- Carries a drone's stabilised camera below the hull.
- Datum: the camera's roll axis at the hanger's rear face; x right, y up, z forward.
- Roll motor in front: 28 mm across, four M2.5 screws on a 19 mm circle at 45°, hollow shaft.
- An 8 mm post on the moving side sits 19 mm below the axis. It turns ±30° and must be stopped just beyond that.
- Sprung plate above: underside at y 61, M3 screws from above at x ±46, z 18 and 27.
- On the way up it passes hull openings 13 mm wide in x and 37 mm long in z, centred at x ±46, z 16.
- Control board behind: two M2.5 screws, x ±18, y 0.
- Load: 0.2 kg, centred 64 mm in front; allow 5 g for a hard landing.
- Outdoors, 30 a year.

An upright motor face and a level top fixing call for one bend, so the hanger is a single laser-cut blank of 3 mm 5052-H32, a grade that bends well. One stroke bends both struts over a 4 mm inside radius.

In a 5 g landing the camera's side puts 9.8 N x 64 mm = 0.63 N m into two struts of 8 x 3 mm, about 26 MPa. The 8 mm width leaves 2.5 mm each side in the hull openings. The tabs reach 32 mm forward and are tapped M3 through their 3 mm, so no nuts are needed below the sprung plate.

A 46 mm web carries the motor, and a 104 x 10 mm crossbar ties it to the struts. A curved slot, 8.6 mm wide, stops the post 3° past each end of its range.

The threads for the tabs and the control board are tapped after bending and plugged for anodising.

CAD program (build123d, mm):

```python
"""Hanger."""

import math
from build123d import *

CLEAR = {2.5: 2.9, 3: 3.4, 4: 4.5}  # clearance holes
PLATE_GAP = 28
PLATE_IN = PLATE_GAP / 2
GIMBAL_Z = -68
GM_D = 28
GM_BASE_PCD = 19
HANGER_T, HANGER_BEND, STRUT_W, STRUT_TOP_X, STRUT_FOOT_X = 3, 4, 8, 46, 39
CROSSBAR_Z, CROSSBAR_SIZE, HANGER_WEB, TAB_L, TAB_HOLES = -38, (104, 10), 46, 32, (18, 27)
STOP_R = 19
STOP_D = 8
STOP_SLOT = 8.6
STOP_OVER = 3
ROLL_RANGE = (-30, 30)
DAMPER_H = 7
DAMPER_PLATE_Z = DAMPER_H - PLATE_IN
HANGER_TOP = DAMPER_PLATE_Z - GIMBAL_Z
GIMBAL_BOARD_Y = 0
GIMBAL_BOARD_HOLES = 36


def stop_slot(start, end):
    """The curved slot whose ends stop a post just past its range; angles count from +x."""
    spare = math.degrees((STOP_SLOT - STOP_D) / 2 / STOP_R)
    with BuildSketch(mode=Mode.PRIVATE) as slot:
        with BuildLine():
            arc = CenterArc((0, 0), STOP_R, start - STOP_OVER + spare, end - start + 2 * (STOP_OVER - spare))
        SlotArc(arc, STOP_SLOT)
    return slot.sketch


HANGER_FLAT = HANGER_TOP - HANGER_T - HANGER_BEND  # where the struts start to bend


def hanger_outline():
    """The hanger's flat face round the roll axis."""
    slot, w = stop_slot(ROLL_RANGE[0] - 90, ROLL_RANGE[1] - 90), STRUT_W / 2
    with BuildSketch(mode=Mode.PRIVATE) as face:
        with Locations((0, CROSSBAR_Z)):
            RectangleRounded(*CROSSBAR_SIZE, 3)
        with Locations((0, (CROSSBAR_Z + GM_D / 2) / 2)):
            RectangleRounded(HANGER_WEB, GM_D / 2 - CROSSBAR_Z + 4, 6)
        for s in (1, -1):
            strut = [(STRUT_FOOT_X - w, CROSSBAR_Z), (STRUT_FOOT_X + w, CROSSBAR_Z), (STRUT_FOOT_X + w, 0), (STRUT_TOP_X + w, HANGER_FLAT - 12), (STRUT_TOP_X + w, HANGER_FLAT),
                     (STRUT_TOP_X - w, HANGER_FLAT), (STRUT_TOP_X - w, HANGER_FLAT - 12), (STRUT_FOOT_X - w, 0)]
            Polygon(*[(s * x, y) for x, y in strut[::s]], align=None)
        fillet([v for v in face.vertices() if abs(v.Y - CROSSBAR_Z - CROSSBAR_SIZE[1] / 2) < 0.01 and abs(v.X) < STRUT_FOOT_X + STRUT_W], 2)
        Circle(3.5, mode=Mode.SUBTRACT)
        with PolarLocations(GM_BASE_PCD / 2, 4, 45):
            Circle(CLEAR[2.5] / 2, mode=Mode.SUBTRACT)
        add(slot, mode=Mode.SUBTRACT)
    return face.sketch


face, top = hanger_outline(), HANGER_T + HANGER_BEND
with BuildPart() as hanger:
    extrude(face, amount=HANGER_T, dir=(0, 0, 1))
    for s in (1, -1):
        with BuildSketch(Plane.YZ.offset(s * STRUT_TOP_X)):
            with Locations((HANGER_FLAT, top)):
                Circle(top)
                Circle(HANGER_BEND, mode=Mode.SUBTRACT)
                Rectangle(top, top, align=(Align.MIN, Align.MAX), mode=Mode.INTERSECT)
            with Locations((HANGER_TOP, top)):
                Rectangle(HANGER_T, TAB_L - top, align=(Align.MAX, Align.MIN))
        extrude(amount=STRUT_W / 2, both=True)
    with Locations(*[Location((s * STRUT_TOP_X, HANGER_TOP, z), (90, 0, 0)) for s in (1, -1) for z in TAB_HOLES]):
        Cylinder(1.5, 3 * HANGER_T, mode=Mode.SUBTRACT)
    with Locations(*[(s * GIMBAL_BOARD_HOLES / 2, GIMBAL_BOARD_Y) for s in (1, -1)]):
        Cylinder(1.25, 3 * HANGER_T, mode=Mode.SUBTRACT)

result = hanger.part
```
